A monitor must hang over the control box on the top shelf of an equipment cart. The box is 237 mm high and stands in front of the post that you design. From the post's top a horizontal arm of 40 x 40 x 2 mm square tube runs forward over the box, and carries 13 kg of monitor and tray, 350 mm in front of the post's middle. The arm must clear the box by at least 3 mm, yet keep the screen as low as possible for a seated therapist. The post is welded to the 2 mm shelf, above a cross tube. The cart is rolled about indoors. 300 a year.

I take the arm's own section, 40 x 40 x 2 mm tube in S235, so that the two can meet in a mitre. Post and arm are both sawn at 45 degrees, which gives a weld all round and leaves no open tube end at the corner.

The height follows from the box. The post's short front side is 242 mm, so the arm's underside passes 5 mm above the lid. The long rear side is 282 mm, level with the arm's top. Every further millimetre would only raise the screen.

The load is light: 13 kg at 350 mm gives 45 N m, and with a section modulus of about 3,470 mm³ that is 13 MPa. The margin is for people who pull the cart along by its monitor. The foot is sawn square and stands flat on the shelf.

The part in CadQuery (millimetres):

```python
"""Mast."""

from math import radians, tan
import cadquery as cq

SHELF_TOPS = (116, 454, 853)
MAST = (40, 40, 2)
MAST_TOP = 1135


def tube(section, length, mitre=0):
    """A box tube up from z = 0; a mitre lifts its +y side."""
    w, h, wall = section
    r = 2 * wall
    rise = h * tan(radians(mitre))
    bore = (
        cq.Workplane("XY")
        .rect(w - 2 * wall, h - 2 * wall)
        .extrude(length + h)
        .edges("|Z")
        .fillet(r - wall)
    )
    envelope = (
        cq.Workplane("YZ")
        .polyline([(-h, 0), (h, 0), (h, length + rise), (-h, length - rise)])
        .close()
        .extrude(w, both=True)
    )
    return (
        cq.Workplane("XY")
        .rect(w, h)
        .extrude(length + h)
        .edges("|Z")
        .fillet(r)
        .cut(bore)
        .intersect(envelope)
    )


length = MAST_TOP - MAST[1] / 2 - SHELF_TOPS[2]

result = tube(MAST, length, mitre=45)
```
